This panel covers the control section of a mains-powered laboratory cabinet and carries its status lamps and main switch.

Datum: bench level at the cabinet's left side, 52 mm behind its front corner; x right, y back, z up.
- Front face at y = -52, frame 1.9 mm behind it. The frame is open from x = 30 to 150 and z = 54 to 515, and has a hole for the M8 socket. At x = 180 the face turns back by 45°; the next panel starts at x = 236, y = 0.
- Trims end at z = 32 and start at z = 538.
- M4 threads in the frame: x = 15 and, on the slope, 53 mm from the corner, each at z = 40, 159, 281, 404, 529; x = 90 and 165 at z = 40 and 529.
- A lamp block behind shows two noses at x = 80: 20 × 105 mm round z = 357, 20 × 84 mm round z = 232.5. It is held at z = 178, 290 and 422.
- Switch, 22 mm, at (82, 88); M8 socket at (165, 56).
- It must be earthed. 150 a year.

One sheet of 1.9 mm steel with a single 45° bend covers both the front and the slope. It is laser cut, bent and powder coated. It runs from z = 32.5 to 537.5, which leaves a 0.5 mm seam at each trim.

Each lamp group gets one window, 0.6 mm larger than its nose, instead of a hole for every lamp. The 29 mm of metal between the windows leaves room for the middle fixing.

The lamp block hangs on three press-in M3 studs, so no screw heads show beside the lamps. Their holes are 3 mm. A 4 mm hole at (130, 130) takes the earth stud, since paint would insulate the screwed joints.

The 4.5 mm screw holes give the M4 screws play for the bend's error. Switch and socket have holes of 22.3 and 8.5 mm.

The model, in build123d:

```python
"""Control panel."""

import math
from build123d import *

CLEAR = {2.5: 2.9, 3: 3.4, 4: 4.5, 5: 5.5, 6: 6.6, 8: 9.0}  # ISO 273 medium
CLINCH = {4: 5.4, 5: 6.4}  # holes for self-clinching nuts
SHEET, THICK = 1.9, 3.04  # covers; frame and brackets
BEND = 2
UP, DOWN, LEFT, RIGHT, FRONT, REAR = (0, 0, 1), (0, 0, -1), (-1, 0, 0), (1, 0, 0), (0, -1, 0), (0, 1, 0)
HIGH = (Align.CENTER, Align.CENTER, Align.MAX)
CUT = Mode.SUBTRACT


def facing(point, way):
    """A place on a face, its Z pointing out of the face."""
    return Plane(origin=point, x_dir=REAR if way[0] and not way[1] else RIGHT if not way[0] else UP, z_dir=way).location


def sunk(places, depth):
    return [place * Pos(0, 0, -depth) for place in places]


WIDTH, HEIGHT, BACK = 615, 570, 298
FLOOR_Z = 10
NOSE_Y, FACET_X = -52, 180  # the control section stands forward and returns by a facet of 45 degrees
FRONT_LINE = [(0, NOSE_Y), (FACET_X, NOSE_Y), (FACET_X - NOSE_Y, 0), (WIDTH, 0)]
FACET = Pos(FACET_X, NOSE_Y, 0) * Rot(0, 0, 45) * Rot(90, 0, 0)  # X along the facet, Y up
PLINTH_Z, BAND_Z, SEAM = 32, 538, 0.5
SKIN = SHEET + THICK  # panel and frame together
RETURN_REAR = 214
BULKHEAD_X = 226
FLOOR_TOP = FLOOR_Z + SHEET
PLINTH_LINE, BAND_LINE = 24, 554
SCREW_ROWS = (40, 159, 281, 404, 529)
PANEL_SCREWS = [facing((x, NOSE_Y, z), FRONT) for x in (15, 90, 165) for z in (SCREW_ROWS if x == 15 else SCREW_ROWS[::4])]
PANEL_SCREWS += [FACET * Pos(53, z, 0) for z in SCREW_ROWS]
COVER_ROWS, COVER_COLUMNS = (60, 256, 268, 446, 458), (20, 226)
LEFT_SCREWS = [facing((0, y, z), LEFT) for y in COVER_COLUMNS for z in COVER_ROWS]
RIGHT_SCREWS = [facing((WIDTH, y, z), RIGHT) for y in COVER_COLUMNS for z in COVER_ROWS[::2]]
TOP_SCREWS = [facing((x, y, BAND_LINE - 4), way) for x, way in ((0, LEFT), (WIDTH, RIGHT)) for y in COVER_COLUMNS]
TOP_SCREWS += [facing((x, BACK, BAND_LINE - 4), REAR) for x in (100, WIDTH - 100)]
TOP_SCREWS += [facing((BULKHEAD_X + 16, y, HEIGHT), UP) for y in (60, 250)]
REAR_SCREWS = [facing((x, BACK - SHEET, PLINTH_LINE + 2), REAR) for x in (60, WIDTH / 2, WIDTH - 60)]
BULKHEAD_SCREWS = [facing((BULKHEAD_X + 16, y, FLOOR_TOP + SHEET), UP) for y in (50, 255)]
FEET = [facing((x, y, FLOOR_Z), DOWN) for x, y in ((35, -15), (35, 265), (WIDTH - 25, 35), (WIDTH - 25, 265))]
LAMP_X = 80
LAMP_PITCH = 21
LAMP_GROUPS = ((357, 5), (232.5, 4))  # middle and number of lamps
LAMP_STUD_Z = (178, 290, 422)
LAMP_STUDS = [facing((LAMP_X, NOSE_Y, z), REAR) for z in LAMP_STUD_Z]
SWITCH = facing((82, NOSE_Y, 88), FRONT)
SERVICE_SOCKET = facing((165, NOSE_Y, 56), FRONT)
AXIS = Pos(482, -85, 0)
PLATFORM_SCREWS = [facing((AXIS.position.X + x, SKIN + SHEET, PLINTH_LINE), REAR) for x in (-50, 50)]
LUG_T = 2
SPACER_H = 18


def on_bulkhead(y, z, way, rise=0):
    return facing((BULKHEAD_X + SHEET * (way == RIGHT), y, z), way) * Pos(0, 0, rise)


ELECTRICS = {
    "Power supply": (on_bulkhead(100, 300, LEFT), (129, 97, 30), (72, 0)),
    "Inverter": (on_bulkhead(235, 280, LEFT), (68, 128, 76), (0, 71)),
    "Heater relay": (on_bulkhead(235, 125, LEFT), (45, 80, 60), (0, 47)),
    "Pump relay": (on_bulkhead(125, 205, LEFT), (44, 28, 30), (28, 0)),
    "Contactor": (on_bulkhead(170, 125, LEFT), (45, 58, 57), (0, 36)),
    "Terminal strip": (on_bulkhead(80, 125, LEFT), (84, 30, 22), (49, 0)),
}
HOT_UNITS = {
    "Cooler": (on_bulkhead(250, 455, RIGHT, SPACER_H), (72, 160, 36), (0, 87)),
    "Mixing valve": (on_bulkhead(90, 205, RIGHT, SPACER_H), (40, 40, 36), (14, 27)),
    "Static mixer": (on_bulkhead(100, 525, RIGHT, SPACER_H), (90, 22, 22), (52, 0)),
}
UNITS = {
    **ELECTRICS, **HOT_UNITS,
    "Water valve": (on_bulkhead(197, 300, RIGHT), (30, 30, 26), (0, 22)),
    "Oil pump": (facing((340, 75, FLOOR_TOP), UP), (100, 70, 10), (0, 48)),
}
UNIT_SCREWS = {name: [place * Pos(s * x, s * y, LUG_T) for s in (-1, 1)] for name, (place, _, (x, y)) in UNITS.items()}
TANK_AT = Pos(505, 200, FLOOR_TOP + SPACER_H)
TANK_D = 127
TANK_HOLES = [Pos(x, y, 0) for x in (-68, 68) for y in (-68, 68)]
HEATER_D = 63.5
HEATER_AT = Pos(362, TANK_AT.position.Y + (TANK_D - HEATER_D) / 2, FLOOR_TOP + SPACER_H)
HEATER_FEET = [Pos(x, y, 0) for x in (-40, 40) for y in (-40, 40)]
HOT_FEET = [TANK_AT * p for p in TANK_HOLES] + [HEATER_AT * p for p in HEATER_FEET]
REAR_FACE = BACK - SHEET
MAINS_INLET = facing((60, REAR_FACE, 160), REAR)
INLET_HOLES = [Pos(x, 0, 0) for x in (-21, 21)]  # IEC 60320 C20 flange
EARTH = {
    "Rear panel": (facing((60, REAR_FACE, 225), FRONT), SHEET),
    "Bulkhead": (on_bulkhead(45, 60, LEFT) * Pos(0, 0, -SHEET), SHEET),
    "Front frame": (facing((165, NOSE_Y + SHEET, 130), REAR), THICK),
    "Control panel": (facing((130, NOSE_Y, 130), REAR), SHEET),
    "Top": (facing((110, 120, HEIGHT), DOWN), SHEET),
    "Left cover": (facing((0, 120, 130), RIGHT), SHEET),
    "Reactor panel": (facing((300, 0, 90), REAR), SHEET),
    "Right cover": (facing((WIDTH, 80, 150), LEFT), SHEET),
}
EARTH_SEATS = {name: place * Pos(0, 0, thickness) for name, (place, thickness) in EARTH.items()}


def outline(plane, points):
    """A closed sketch; a third number rounds that corner."""
    with BuildSketch() as sketch:
        Polygon(*[p[:2] for p in points], align=None)
        for p in points:
            if len(p) > 2:
                fillet(sketch.vertices().sort_by_distance((p[0], p[1], 0))[0], p[2])
    return plane * sketch.sketch


def along_z(points, z0, z1, mode=Mode.ADD):
    extrude(outline(Plane.XY.offset(z0), points), z1 - z0, dir=UP, mode=mode)


def beside(path, gap):
    """The path moved sideways, to its left."""
    ways = [(Vector(*b) - Vector(*a)).normalized() for a, b in zip(path, path[1:])]
    sides = [Vector(-w.Y, w.X) for w in ways]
    pairs = zip(sides[:1] + sides, sides + sides[-1:])
    return [tuple(Vector(*p) + (a + b) * (gap / (1 + a.dot(b))))[:2] for p, (a, b) in zip(path, pairs)]


def folded(path, thickness=SHEET, radius=BEND):
    """The section of a bent sheet, whose metal lies to the left of the path."""
    near, far = list(path), beside(path, thickness)
    for k in range(1, len(path) - 1):
        a, b, c = (Vector(*p) for p in path[k - 1:k + 2])
        to_left = (b - a).cross(c - b).Z > 0
        near[k], far[k] = (*near[k], radius + thickness * to_left), (*far[k], radius + thickness * (not to_left))
    return near + far[::-1]


def hole(places, d, depth, pointed=False):
    """Goes into the face from each place; a blind drilled hole keeps the drill's point."""
    with Locations(*places):
        Cylinder(d / 2, depth, align=HIGH, mode=CUT)
    if pointed:
        with Locations(*sunk(places, depth)):
            Cone(0, d / 2, d / 2 / math.tan(math.radians(59)), align=HIGH, mode=CUT)


def window(places, length, width, depth, radius=1):
    with BuildSketch() as opening:
        RectangleRounded(length, width, radius)
    cutter = extrude(opening.sketch, -depth, mode=Mode.PRIVATE)
    with Locations(*places):
        add(cutter, mode=CUT)


def through(frame, places, depth=0):
    return [frame * place * Pos(0, 0, -depth) for place in places]


def behind(places, depth):
    """On the far side of a wall, facing the other way."""
    return [place * Pos(0, 0, -depth) * Rot(180, 0, 0) for place in places]


def lugs(*names):
    return [place for name in names for place in UNIT_SCREWS[name]]


NUTS = {
    "Floor": behind(REAR_SCREWS + BULKHEAD_SCREWS, 2 * SHEET) + behind(FEET, SHEET) + behind(lugs("Oil pump"), LUG_T + SHEET) + behind(HOT_FEET, SPACER_H + SHEET),
    "Bulkhead": behind(TOP_SCREWS[6:], 2 * SHEET) + behind(lugs(*ELECTRICS, "Water valve"), LUG_T + SHEET) + behind(lugs(*HOT_UNITS), LUG_T + SPACER_H + SHEET),
    "Rear panel": behind([p for p in LEFT_SCREWS + RIGHT_SCREWS + TOP_SCREWS[:6] if p.position.Y > RETURN_REAR], 2 * SHEET) + behind(through(MAINS_INLET, INLET_HOLES), SHEET),
    "Platform": behind(PLATFORM_SCREWS, SKIN + 2 * SHEET),
}


def press_in_holes(name):
    """For a sheet's clinch nuts and its earth stud."""
    if name in NUTS:
        hole(NUTS[name], CLINCH[4], SHEET)
    if name in EARTH:
        hole([EARTH_SEATS[name]], 4, EARTH[name][1])


with BuildPart() as panel:
    along_z(folded([(6, NOSE_Y), FRONT_LINE[1], (FACET_X + 45, NOSE_Y + 45)]), PLINTH_Z + SEAM, BAND_Z - SEAM)
    hole(PANEL_SCREWS, CLEAR[4], SHEET)
    hole(sunk(LAMP_STUDS, -SHEET), 3, SHEET)
    hole([SWITCH], 22.3, SHEET)
    hole([SERVICE_SOCKET], 8.5, SHEET)
    press_in_holes("Control panel")
    for mid, count in LAMP_GROUPS:
        window([facing((LAMP_X, NOSE_Y, mid), FRONT)], 20.6, count * LAMP_PITCH + 0.6, SHEET)

result = panel.part
```
